Warm air round the incubator's chamber is held in by a jacket. This part forms its back and both sides; two lids close the top and bottom.

Datum: the centre of the chamber's rear wall, outside. The chamber is 562 mm wide. Keep 10 mm of air at its sides and 20 mm behind. Six M6 studs at x ±200, z 0 and ±200, have supports that end 20 mm behind the wall. A 31 mm sensor passes at (40, 257), hexagonal pipes 12 mm across flats at (3, 261) and (−220, 109), an 8 mm probe at (0, 135).

At the front the jacket ends on an insulating mat, 477.5 mm ahead of the datum. The lids are 582 mm wide and fit inside; their outer faces are 624 mm apart, and their bends take up the first 2 mm.

Self-adhesive heater foil covers the outer sides and reaches 200 °C. There is no fan. Foil and lids add about 25 N. Insulation and hood leave 596 mm of width. Volume: 1,500 a year.

With no fan, the jacket itself has to even out the heat. Aluminium does that: it carries heat from the foil's tracks across the sheet, where steel would leave hotter stripes. I use 1 mm 5052, which bends well; 25 N is no load for it.

One sheet with two bends makes the back and both sides. It is 584 mm wide outside, which gives the 10 mm air gap, and its sides are 498.5 mm deep, so they end on the front mat. The sides have no holes or seams, and the foil lies flat on them.

The height is 620 mm, 2 mm short of each lid's outer face, so the edges stop where the lids' bends begin and the lids can be spot-welded inside.

In the back are 7 mm holes for the studs, one of 36 mm for the sensor and three of 16 mm for pipes and probe. The sheet is stoved black, because bare aluminium radiates poorly and much of the heat has to cross the gap as radiation.

CAD program (FreeCAD, mm):

```python
"""Jacket saddle.

The origin is the centre of the back's outer face, 21 mm behind the outside of the
chamber's rear wall; x is as in the brief, y points up and z to the front.
The places below count from the floor (z) and the housing's front (y); the chamber's
centre is at the height ROOM_Z.
"""

import FreeCAD as App
import Part
from FreeCAD import Vector

THIN, THICK = 1, 1.5  # sheet gauges
ROOM_Z = 499
ROOM_BACK = 499
BREAK = 8
SENSOR, NOZZLE, PROBE = (40, 756), (3, 760), (0, 634)  # x, z on the rear wall
VENT = (-220, 608)
JACKET_W, JACKET_H, AIR_GAP = 584, 624, 20
COLLAR_T = 12
COLLAR_Y, JACKET_Y = THICK + BREAK + THIN, ROOM_BACK + AIR_GAP + 2 * THIN
JACKET_D = JACKET_Y - COLLAR_Y - COLLAR_T
REAR_STUDS = [(x, ROOM_Z + z) for x in (-200, 200) for z in (-200, 0, 200)]


def rounded_block(w, h, z0, z1, radius):
    """A block centred on the z axis, with its two low edges along y rounded."""
    block = Part.makeBox(w, h, z1 - z0, Vector(-w / 2, -h / 2, z0))
    edges = [
        e for e in block.Edges
        if abs(e.CenterOfMass.z - z0) < 0.01 and abs(abs(e.CenterOfMass.x) - w / 2) < 0.01
    ]
    return block.makeFillet(radius, edges)


def hole(spot, d, reach=5):
    """A cutter through the sheet at a place on the rear wall."""
    x, z = spot
    return Part.makeCylinder(d / 2, 2 * reach, Vector(x, z - ROOM_Z, -reach))


def rear_passages():
    """Holes for the sensor, the two pipes and the probe."""
    return [hole(SENSOR, 36)] + [hole(spot, 16) for spot in (NOZZLE, VENT, PROBE)]


# Sheet with a flange at each x edge, bent with an inside radius of one thickness
length = JACKET_H - 4 * THIN
outside = rounded_block(JACKET_W, length, 0, JACKET_D, 2 * THIN)
inside = rounded_block(JACKET_W - 2 * THIN, length + 10, THIN, JACKET_D + 10, THIN)
saddle = outside.cut(inside)

saddle = saddle.cut(rear_passages() + [hole(spot, 7) for spot in REAR_STUDS])

result = saddle.removeSplitter()
Part.show(result)
```
